Before exposure, a wafer is turned to find its notch, and a sliding hand then carries it to the stage. Both units need one common table.

Origin is the turning axis on the table's top, 662 mm above the floor; x points away from the stage. Sizes in mm.
- Turning unit: two M6 screws at (0, ±50). Its two 4 mm cables and 4 mm tube come up at (85, 0).
- Notch sensor: M6 stud, 10 long, at (114, -66).
- Hand's rail: flange from x -260 to 410 and y 127 to 213, M6 screws at x -240 and 390, y 133 and 207. Its motor overhangs toward the stage. About 2 kg travels along it.
- Two steel legs, 50 square, at (-155, 100) and (375, 100).

Keep clear of another table's leg at y -95 and, at this height, of the floating stage beyond x -360. 120 a year.

Turning unit, sensor and rail must keep their places to one another, so all three are screwed to a single plate. It is S235 steel, 12 mm thick, laser-cut and tapped, and can be welded straight to its legs.

The outline, 690 x 315 mm, runs from x -270 to 420 and from y -85 to 230. It supports the whole rail flange, but not the overhanging motor, and passes the neighbouring leg by 10 mm.

The thickness serves two ends. The M6 threads go right through and get 12 mm of engagement, more than the sensor's 10 mm stud needs. And the plate stays level as the hand travels: 20 N midway between legs 530 mm apart bends it by 20 × 530³ / (48 × 210,000 × 45,360) = 0.007 mm.

Cables and tube rise through a 40 mm hole beside the turning unit, wide enough for them to move as its head lifts.

CAD program (build123d, mm):

```python
"""Aligner table. The origin is the middle of its top; the turning axis is at (-75, -72.5)."""

from math import cos, radians, sin
from build123d import *

SHEET = 2
CENTRE = [(0, 0)]


def span(size):
    return size if isinstance(size, tuple) else (-size / 2, size / 2)


def middle(rect):
    return (rect[0] + rect[1]) / 2, (rect[2] + rect[3]) / 2


def extent(rect):
    return rect[1] - rect[0], rect[3] - rect[2]


def grid(us, vs):
    return [(u, v) for u in us for v in vs]


def ring(diameter, count, start=0, about=(0, 0)):
    turns = [radians(start + 360 * k / count) for k in range(count)]
    return [(about[0] + diameter / 2 * cos(a), about[1] + diameter / 2 * sin(a)) for a in turns]


def shifted(points, places):
    return [(u + du, v + dv) for du, dv in places for u, v in points]


def within(rect, points):
    """The points as measured from the rectangle's middle."""
    return [(u - middle(rect)[0], v - middle(rect)[1]) for u, v in points]


WIDTH = 1900
WAFER_PLANE = 750
LIFTER_HEIGHT = 28
LIFT_BOLTS = grid([0], (-50, 50))
SERVO_HEIGHT = 36
CHUCK_THICK = 14
ADAPTER_THICK = 10
SPINDLE_BASE = LIFTER_HEIGHT + ADAPTER_THICK
SPINDLE_TOP = SPINDLE_BASE + SERVO_HEIGHT
CARRIAGE = 80
WAFER_ROBOT = (2130, 585, 610)
ALIGNER_TABLE = (1860, 2550, 865, 1180)
ALIGNER_TABLE_THICK = 12
ALIGNER = Plane.XY.shift_origin((WAFER_ROBOT[0], WIDTH / 2, 0)).offset(WAFER_PLANE - CHUCK_THICK - SPINDLE_TOP)
HAND_AT = (350, 170)
HAND_TRAVEL = (-550, 0)
NOTCH_SENSOR = ring(264, 1, -30)[0]


def rail_bolts(travel):
    return grid((travel[0] - CARRIAGE / 2, travel[1] + CARRIAGE / 2), (-37, 37))


TABLE_EYE = (2215, 950)


def block(x, y, z, at=CENTRE, mode=Mode.ADD):
    (x0, x1), (y0, y1), (z0, z1) = span(x), span(y), span(z)
    with Locations(*[(x0 + u, y0 + v, z0) for u, v in at]):
        Box(x1 - x0, y1 - y0, z1 - z0, align=Align.MIN, mode=mode)


def notch(x, y, z, at=CENTRE):
    block(x, y, z, at, Mode.SUBTRACT)


def boss(diameter, along, at=CENTRE, axis="Z", mode=Mode.ADD):
    start, end = span(along)
    mid = (start + end) / 2
    places = {"X": lambda y, z: Pos(mid, y, z) * Rot(0, 90, 0), "Y": lambda x, z: Pos(x, mid, z) * Rot(90, 0, 0), "Z": lambda x, y: Pos(x, y, mid)}
    with Locations(*[places[axis](*point) for point in at]):
        Cylinder(diameter / 2, end - start, mode=mode)


def drill(diameter, along, at=CENTRE, axis="Z"):
    boss(diameter, along, at, axis, Mode.SUBTRACT)


def pierce(rect, thick, holes, windows, lugs=()):
    for window in windows:
        notch(*extent(window), (-thick, 0), within(rect, [middle(window)]))
    for lug in lugs:
        block(*extent(lug), (-thick, 0), within(rect, [middle(lug)]))
    for diameter, points in (holes or {}).items():
        drill(diameter, (-thick, 0), within(rect, points))


def sheet(rect, holes=None, windows=(), lugs=(), thick=SHEET):
    """A flat blank about its middle, its outer face on z = 0. Lugs are left standing in the windows."""
    with BuildPart() as piece:
        with BuildSketch():
            Rectangle(*extent(rect))
        extrude(amount=-thick)
        pierce(rect, thick, holes, windows, lugs)
    return piece.part


taps = shifted([*LIFT_BOLTS, NOTCH_SENSOR, *shifted(rail_bolts(HAND_TRAVEL), [HAND_AT])], [(ALIGNER.origin.X, ALIGNER.origin.Y)])

result = sheet(ALIGNER_TABLE, {6: taps, 40: [TABLE_EYE]}, thick=ALIGNER_TABLE_THICK)
```
